When a vacuum lifter lays a pane flat, the turning frame hangs on its vertical spindle. This part keeps the spindle from dropping out of its hub.

- The spindle's end is 39.85 mm across, with a 0.6 mm chamfer. It has a centring bore, 10 mm wide and 4 mm deep, and four M8 threads on a 17 mm square.
- The hub offers a greased bronze thrust ring, from 42 to 49 mm in diameter. The spindle's end stands 0.25 mm proud of it.
- Thrust: 6.3 kN, while the frame is turned slowly by hand.
- It must come off with ordinary tools, as it frees the whole frame.
- The outside is in plain view and gets knocked.

Yearly need: 200.

A plain disc screwed to the spindle does this. I turn it from C45 bar and zinc plate it.

At 50 mm across, the disc covers the whole bronze ring, which then carries 6,300 N on about 500 mm², or 13 MPa. The ring pushes the disc off the spindle, against its screws. Beyond a line through two screw holes, 2.4 kN acts at a lever of 9.3 mm. At 6 mm thick the disc bends there with about 127 MPa.

Four M8 screws share the thrust at 6,300 / (4 × 36.6) = 43 MPa. Their 9 mm holes are drilled in a jig. They leave the centring to a 9.9 mm spigot, which is 3 mm long in a 4 mm bore, so the disc's face seats first. Clamped on the spindle's end, the disc keeps the 0.25 mm gap and turns with the frame. The outer edge has a 1 mm chamfer and the inner one 0.5 mm.

CAD program (CadQuery, mm):

```python
"""Hub cap."""

import cadquery as cq

CAP_D = 50
CAP = 6
CAP_SCREW_PITCH = 17
CAP_PILOT = 10

pilot = (
    cq.Workplane("XY")
    .circle((CAP_PILOT - 0.1) / 2)
    .extrude(-3)
    .faces("<Z")
    .edges()
    .chamfer(0.5)
)

cap = (
    cq.Workplane("XY")
    .circle(CAP_D / 2)
    .extrude(CAP)
    .faces(">Z")
    .edges()
    .chamfer(1)
    .faces("<Z")
    .edges()
    .chamfer(0.5)
    .union(pilot)
    .faces(">Z")
    .workplane(origin=(0, 0, CAP))
    .rarray(CAP_SCREW_PITCH, CAP_SCREW_PITCH, 2, 2)
    .hole(9)
)

result = cap
```
